The chassis floor of an indoor robot, 80 kg loaded, lies 106 mm above wet-cleaned floors inside a shell of 235 mm radius; 1,200 are needed a year. From its centre, y to the rear, it holds castors at (±75, −153) by M6 on 48 × 48, M6 spacers at (±165, −104) and (±148, 152), a battery pan by M5 at (±44, ±87), drawer guides by M5 at (±99.5, 20/170), clips by M4 at (±127, −85), and pivot housings at (±150, 122), each with M5 screws at ±(9, 11) and 5 mm pins, the inboard one round and the other a diamond pin, at ±(9, −11) from there. It clears 140 × 42 wheels at (±198, 0), whose hub screws' heads stand 6 mm further inboard, spring seats 26 across at (±150, 22), 14 mm and 7 mm battery glands at (34, −44) and (12, −44), motor plugs at (±116, −129), and 22 mm shell lugs at radius 220, 60 and 116 degrees either side of the front.

Everything in the chassis hangs from this plate or stands on it, so I make it one flat disc of S235, 460 mm across, with no folds. Laser cutting suits 1,200 a year and places all openings in one pass. At 6 mm thick the plate gives an M6 screw six turns of thread, so castors, pan, guides and clips need no nuts.

The housings decide where the pivots lie. Their pin holes are reamed to 5.03, an easy slip over 5 mm pins, and are plugged while the plate is zinc plated against wet floors. Their screws pass through 5.5 mm holes and only clamp.

The wheel notches start 8 mm inboard of the wheels' rims, which leaves 2 mm to the heads of the hub screws, and are 142 long. At this height the tyre is only about 120 long, which leaves 11 mm at each end for spring travel. The spring slots are 28 wide, 1 mm clear of the seat on each side. Open slots at the rim let the shell's lugs pass, and a key reach their screws from below.

The part in CadQuery (millimetres):

```python
"""Bottom plate."""

import math
import cadquery as cq

CLEAR = {3: 3.4, 4: 4.5, 5: 5.5, 6: 6.6}  # clearance holes
LUG_R, LUG_W, LUG_ANGLES = 220, 22, (-116, -60, 60, 116)  # angles count from the front
CASTOR_PITCH = 48
FRONT_CASTOR_AT = (75, -153)  # the front pair is on the chassis, the rear pair on the rockers
FRONT_CASTORS = [(s * FRONT_CASTOR_AT[0], FRONT_CASTOR_AT[1]) for s in (1, -1)]
PLATE_T = 6
PLATE_R = 230
SPACERS = [(s * x, y) for x, y in ((165, -104), (148, 152)) for s in (-1, 1)]
PAN_SCREW = (44, 87)
GLAND_AT = (34, -44)
DATA_AT = (12, -44)
GLAND_WAY = (48, 22)
DRAWER_Y = (-10, 200)
GUIDE_X = 99.5
GUIDE_HOLE = 75
CLIP_REACH = 8
MOTOR_CLIP = 6
MOTOR_CLIP_AT = (116, -85)
MOTOR_SLOT, MOTOR_SLOT_Y = (34, 14), -129  # the motor leads and their plugs rise through the bottom plate here
WHEEL_R = 70
WHEEL_X = 198
TYRE_W = 42
ROCKER_X = 150
PIVOT_Y = 122
HOUSING_HOLES = (9, 11)
DOWEL_SLIP = 5.03
SPRING_Y = 22
SPRING_SLOT = (44, 28)


def sin(degrees):
    return math.sin(math.radians(degrees))


def cos(degrees):
    return math.cos(math.radians(degrees))


def in_plan(radius, angle):
    """A place in plan, with the angle counted from the front."""
    return radius * sin(angle), -radius * cos(angle)


def both(x, y):
    """Four places, mirrored about both axes."""
    return [(a * x, b * y) for a in (-1, 1) for b in (-1, 1)]


def moved(places, at):
    """Places in a piece's own plan, as they lie once the piece stands at a location."""
    return [(at[0] + x, at[1] + y) for x, y in places]


SIDES = {"left": 1, "right": -1}
CASTOR_HOLES = both(CASTOR_PITCH / 2, CASTOR_PITCH / 2)
FRONT_CASTOR_SCREWS = [at for castor in FRONT_CASTORS for at in moved(CASTOR_HOLES, castor)]
PIVOTS = [(s * ROCKER_X, PIVOT_Y) for s in SIDES.values()]
HOUSING_TAPS, HOUSING_PINS = [[(s * HOUSING_HOLES[0], s * way * HOUSING_HOLES[1]) for s in (-1, 1)] for way in (1, -1)]
HOUSING_BOLTS, DOWELS = [[at for pivot in PIVOTS for at in moved(places, pivot)] for places in (HOUSING_TAPS, HOUSING_PINS)]
SPRINGS = [(s * ROCKER_X, SPRING_Y) for s in SIDES.values()]
MOTOR_CLIP_SCREWS = [(s * (MOTOR_CLIP_AT[0] + MOTOR_CLIP / 2 + CLIP_REACH), MOTOR_CLIP_AT[1]) for s in SIDES.values()]
GUIDE_SCREWS = [(x, sum(DRAWER_Y) / 2 + y) for x, y in both(GUIDE_X, GUIDE_HOLE)]

part = (
    cq.Workplane("XY")
    .circle(PLATE_R)
    .extrude(PLATE_T)
    .faces(">Z")
    .workplane(origin=(0, 0, 0))
    .pushPoints([((GLAND_AT[0] + DATA_AT[0]) / 2 + 2, GLAND_AT[1])])
    .slot2D(*GLAND_WAY)
    .cutBlind(-PLATE_T)
)
for angle in LUG_ANGLES:  # the lower drum's lugs and the key for their screws pass here
    part = (
        part.pushPoints([in_plan(LUG_R + 15, angle)])
        .slot2D(30 + LUG_W + 4, LUG_W + 4, angle + 90)
        .cutBlind(-PLATE_T)
    )
part = (
    part.pushPoints([(s * MOTOR_CLIP_AT[0], MOTOR_SLOT_Y) for s in (-1, 1)])
    .slot2D(*MOTOR_SLOT, 90)
    .cutBlind(-PLATE_T)
    .pushPoints(SPRINGS)
    .slot2D(*SPRING_SLOT, 90)
    .cutBlind(-PLATE_T)
    .pushPoints(FRONT_CASTOR_SCREWS)
    .hole(6)
    .pushPoints(SPACERS)
    .hole(CLEAR[6])
    .pushPoints(HOUSING_BOLTS)
    .hole(CLEAR[5])
    .pushPoints(DOWELS)
    .hole(DOWEL_SLIP)
    .pushPoints(MOTOR_CLIP_SCREWS)
    .hole(4)
    .pushPoints(GUIDE_SCREWS + both(*PAN_SCREW))
    .hole(5)
)

# notches for the drive wheels
notches = (
    cq.Workplane("XY")
    .rarray(2 * PLATE_R, 1, 2, 1)
    .rect(2 * (PLATE_R - WHEEL_X + TYRE_W / 2 + 8), 2 * WHEEL_R + 2)
    .extrude(PLATE_T)
    .edges("|Z")
    .fillet(8)
)

result = part.cut(notches)
```
